This part joins an electric motor to a pump impeller at 7,500 rpm, with 1.7 N m at peak and 103 N of thrust toward the motor; everything behind the seal runs in sea water. Measured aft from the front bearing's front face: 9 mm bearings at 0 to 7 and 62 to 69 mm, the motor's rotor between them with a pressed 3 mm cross pin at 11.5 mm, a 9 mm lip seal at 72.5 to 77.5 mm, and a slip-fit 3 mm drive pin at 206.5 mm. The impeller's 9 mm bore ends at 220 mm in a 3 mm web with a 6.6 mm hole, clamped by a 1.6 mm washer and an M6 locknut 7 mm high; a plastic bush follows, 7 mm wide at its mouth from 232.8 mm and 4.5 mm from 236.5 to 253.5 mm. We build 2,000 a year.

One ground diameter of 9 mm serves bearings, rotor, seal and impeller, so every piece slides on from an end. Stainless 316 stands the sea water. It is turned at both ends from bright bar, its pin holes are reamed, and the body is ground.

The pin holes are the weak sections in torsion. Their net modulus is π × 9³ / 16 − 3 × 9² / 6 = 103 mm³, so 1.7 N m gives 17 MPa, far below yield. The rotor's hole is 2.98 mm for a press fit, the impeller's 3.02 mm so that its pin slips in.

At 220 mm the body steps down to M6. The impeller's web seats on that shoulder, so thrust passes straight into the shaft and not through the nut. The thread is 14 mm long with a 2 mm relief at its root.

The tail journal is 4.35 mm: 0.15 mm of play for water in the bush, and small enough for the M6 nut to pass over. Overall length is 250.5 mm.

CAD program (OpenSCAD, mm):

```openscad
/*
Shaft. Ground over its length for bearings, rotor, seal and impeller; M6 for the locknut, then the tail journal.

z runs aft along the axis; the front bearing's front face, from which the brief measures, lies at z = 7.5.
*/

$fn = 96;

SHAFT_D = 9;
FRONT_BEARING_Z = 7.5;
PIN_D = 3;
ROTOR_PIN_Z = 19;
IMPELLER_Z = 212;
HUB_SEAT = 18.5;
HUB_WEB = 3;
JOURNAL_D = 4.5;
JOURNAL_PLAY = 0.15;
JOURNAL_L = 16;
THREAD_L = 14;
PIN_Z = IMPELLER_Z + 2;
SEAT_END = IMPELLER_Z + HUB_SEAT;
SHAFT_FROM = FRONT_BEARING_Z - 0.5;
SHAFT_TO = SEAT_END - HUB_WEB + THREAD_L + JOURNAL_L;

THREAD_FROM = SEAT_END - HUB_WEB;
THREAD_TO = THREAD_FROM + THREAD_L;
THREAD_ROOT_R = 2.3;
RELIEF_W = 2;
JOURNAL_R = (JOURNAL_D - JOURNAL_PLAY) / 2;
GROUND_R = (SHAFT_D + 0.004) / 2;   // k5, for the inner rings

// Half sections as points [radius, z], from the tail forward
SHAFT_TAIL = [
    [JOURNAL_R - 0.4, SHAFT_TO],
    [JOURNAL_R, SHAFT_TO - 0.4],
    [JOURNAL_R, THREAD_TO],
    [3, THREAD_TO - 0.8],
    [3, THREAD_FROM + RELIEF_W],
    [THREAD_ROOT_R, THREAD_FROM + RELIEF_W],
    [THREAD_ROOT_R, THREAD_FROM],
    [SHAFT_D / 2 - 0.4, THREAD_FROM],
    [GROUND_R, THREAD_FROM - 1.2]
];
PIN_HOLES = [[ROTOR_PIN_Z, PIN_D - 0.02], [PIN_Z, PIN_D + 0.02]];   // the rotor's pin is pressed in; the impeller's slips in, and its hub shuts it in
SHAFT_NOSE = [
    [GROUND_R, SHAFT_FROM + 0.4],
    [SHAFT_D / 2 - 0.4, SHAFT_FROM]
];

module shaft() {
    difference() {
        rotate_extrude()
            polygon(concat([[0, SHAFT_TO]], SHAFT_TAIL, SHAFT_NOSE, [[0, SHAFT_FROM]]));

        for (hole = PIN_HOLES)
            translate([0, 0, hole[0]])
                rotate([0, 90, 0])
                    cylinder(d = hole[1], h = 2 * SHAFT_D, center = true);
    }
}

shaft();
```
